The open front end of a robot's steel frame needs closing to protect the electrics behind it, and the closure must also carry the battery isolator. Heights are from the ground and widths from the middle: the opening runs from 191 to 350 mm high and 89 mm to each side, flanked by flat lips that reach 116 mm out and hold M4 nuts at 106 mm, 235 and 305 mm high. The isolator mounts from behind at 285 mm with a 50 mm round boss and four M4 threads on a 52 mm square; its knob is turned by hand and may be pushed with 100 N. Annual quantity: 100.

Everything that this piece meets is flat, so it can be a flat sheet without a bend. I use 1.9 mm 5052 aluminium, laser cut and powder coated.

It measures 232 x 159 mm and covers the lips out to their edges, with 3 mm corners. Four 4.5 mm holes match the nuts in the lips. The isolator's boss passes a 51 mm hole, and four more 4.5 mm holes take its screws from the front. Isolator and cover can therefore be put together on the bench and fitted as one.

A 100 N push on the knob bends the sheet between the screw rows, 212 mm apart: 100 x 212 / 4 = 5,300 N mm. Beside the boss hole, 108 mm of width remains, with a section modulus of 65 mm³. That gives about 82 MPa, about half of the alloy's yield.

The model, in CadQuery:

```python
"""Front cover. Closes the frame's front end and carries the battery isolator. It lies on its inner face; x is measured from the middle, and y is the height above the ground."""

import cadquery as cq

THIN = 1.9
CLEAR = {3: 3.4, 4: 4.5, 5: 5.5, 6: 6.6, 10: 11, 12: 13}  # clearance holes
DECK_Z = 352
WAIST_Y = 92
WALL_TOP = DECK_Z - THIN
END_WALL_Z = 191
END_LIP = 24
COVER_SCREW_Y = 106
COVER_SCREW_Z = (235, 305)
ISOLATOR_Z = 285
ISOLATOR_PITCH = 52
ISOLATOR_BOSS = 50
SIDES = (1, -1)  # left, right


def grid(a, b):
    return [(i * a / 2, j * b / 2) for j in SIDES for i in SIDES]


ISOLATOR_SCREWS = grid(ISOLATOR_PITCH, ISOLATOR_PITCH)
COVER_SCREWS = [(s * COVER_SCREW_Y, z) for z in COVER_SCREW_Z for s in SIDES]

cover = (
    cq.Workplane("XY", origin=(0, END_WALL_Z, 0))
    .box(2 * (WAIST_Y + END_LIP), WALL_TOP - END_WALL_Z, THIN, centered=(True, False, False))
    .edges("|Z")
    .fillet(3)
    .faces(">Z")
    .workplane(origin=(0, 0, 0))
    .pushPoints([(0, ISOLATOR_Z)])
    .hole(ISOLATOR_BOSS + 1)
    .pushPoints(COVER_SCREWS + [(x, ISOLATOR_Z + y) for x, y in ISOLATOR_SCREWS])
    .hole(CLEAR[4])
)

result = cover
```
